Design the fixed body of a small drone motor; heights are from its mounting face. Four M3 screws come up through the arm and reach 3.5 mm above that face, at 8 mm radius on 45° and 225° and at 9.5 mm on 135° and 315°. It holds two 4 × 9 × 4 mm bearings, one from 0 to 4 mm and one from 13.6 to 17.6 mm, and a wound stator of 11 mm bore from 5.6 to 17.6 mm, whose coils begin at 7 mm radius and hang down to 4.3 mm. The 28 mm rotating bell starts at 4.2 mm, and a lead sleeve 6.8 mm wide leaves at 180°, between 0.4 and 3.6 mm. The rotor pulls up with 10 N through the lower bearing, and the stator reacts 0.15 N m. Cooling air must get in from below. The yearly need is 120,000.

Two bearings and a stator must share one axis, so a single piece carries all three. At 120,000 a year it is die-cast in aluminium A380 with a cored tube; then the bearing seats, the tube's outside above its foot and the mounting face are turned and four M3 holes tapped.

The bearing seats are 8.99 mm, which presses the 9 mm outer rings by 0.01 mm. Between them the bore narrows to 8 mm, and the lower bearing pushes against that step when the rotor lifts. The tube is 10.94 mm outside, leaving a thin glue film in the stator. Its drafted foot, about 12.5 mm across, is the stator's shoulder.

The flange is 3.5 mm thick, the full reach of the screws, and stays 0.7 mm below the bell. Four notches 7.6 mm wide leave four lugs for the screws. One notch passes the lead sleeve and the others admit air. Between the nearer screw holes and the bearing seat 2 mm of metal remains.

The model, in CadQuery:

```python
"""Motor base."""

import math
import cadquery as cq

MOTOR_SCREWS = [(r * math.cos(math.radians(a)), r * math.sin(math.radians(a))) for r, a in ((8, 45), (9.5, 135), (8, 225), (9.5, 315))]  # the 16 x 19 motor cross
MOTOR_SCREW_D = 3
BASE_D, BASE_T = 27.4, 3.5
BASE_NOTCH_W, BASE_NOTCH_R = 7.6, 7.6
CAST_DRAFT = 3
STATOR_Z = 5.6
STATOR_H = 12
TUBE_D, TUBE_BORE_D, SHOULDER_D, TUBE_DRAFT = 11, 8, 12.6, 1.5
TUBE_TOP_Z = STATOR_Z + STATOR_H
BEARING_D = 9
BEARING_W = 4
BEARING_ZS = [0, TUBE_TOP_Z - BEARING_W]
BEARING_SEAT_D = BEARING_D - 0.01  # the outer rings are pressed in, each by its own face
GLUE_GAP = 0.03
LEAD_IN = 0.3


def turned(profile):
    """A round piece from its half section, as (radius, z) points, in the XZ plane."""
    return cq.Workplane("XZ").polyline(profile).close().revolve(360, (0, 0, 0), (0, 1, 0))


def base_plan(inset):
    """Four lugs, with notches between them for air and the leads."""
    notch = cq.Sketch().rect(BASE_D + 2 * inset, BASE_NOTCH_W + 2 * inset).vertices().fillet(2.5 + inset).reset()
    return (
        cq.Sketch()
        .circle(BASE_D / 2 - inset)
        .parray(BASE_NOTCH_R + BASE_D / 2, 0, 360, 4)
        .each(lambda loc: notch.moved(loc), mode="s")
        .reset()
        .vertices()
        .filter(lambda v: v.Center().Length > BASE_D / 2 - 1)
        .fillet(1.2 - inset)
        .reset()
    )


def base_flange():
    """The flange as cast."""
    lean = math.tan(math.radians(CAST_DRAFT))
    top = base_plan(BASE_T * lean).moved(cq.Location(cq.Vector(0, 0, BASE_T)))
    return cq.Workplane("XY").placeSketch(base_plan(0), top).loft(ruled=True)


def boss_radius(z):
    """The bearing tube as cast; its foot stays so, as the stator's shoulder."""
    return SHOULDER_D / 2 - (z - BASE_T) * math.tan(math.radians(TUBE_DRAFT))


flange = base_flange()
tube, seat, lead = TUBE_D / 2 - GLUE_GAP, BEARING_SEAT_D / 2, LEAD_IN
boss = turned([(0, BASE_T), (SHOULDER_D / 2, BASE_T), (boss_radius(STATOR_Z), STATOR_Z), (tube, STATOR_Z), (tube, TUBE_TOP_Z - lead), (tube - lead, TUBE_TOP_Z), (0, TUBE_TOP_Z)])
bore = turned([(0, 0), (seat + lead, 0), (seat, lead), (seat, BEARING_W), (TUBE_BORE_D / 2, BEARING_W), (TUBE_BORE_D / 2, BEARING_ZS[1]), (seat, BEARING_ZS[1]),
               (seat, TUBE_TOP_Z - lead), (seat + lead, TUBE_TOP_Z), (0, TUBE_TOP_Z)])
screws = cq.Workplane("XY").pushPoints(MOTOR_SCREWS).circle(MOTOR_SCREW_D / 2).extrude(BASE_T)

result = flange.union(boss).cut(bore).cut(screws)
```
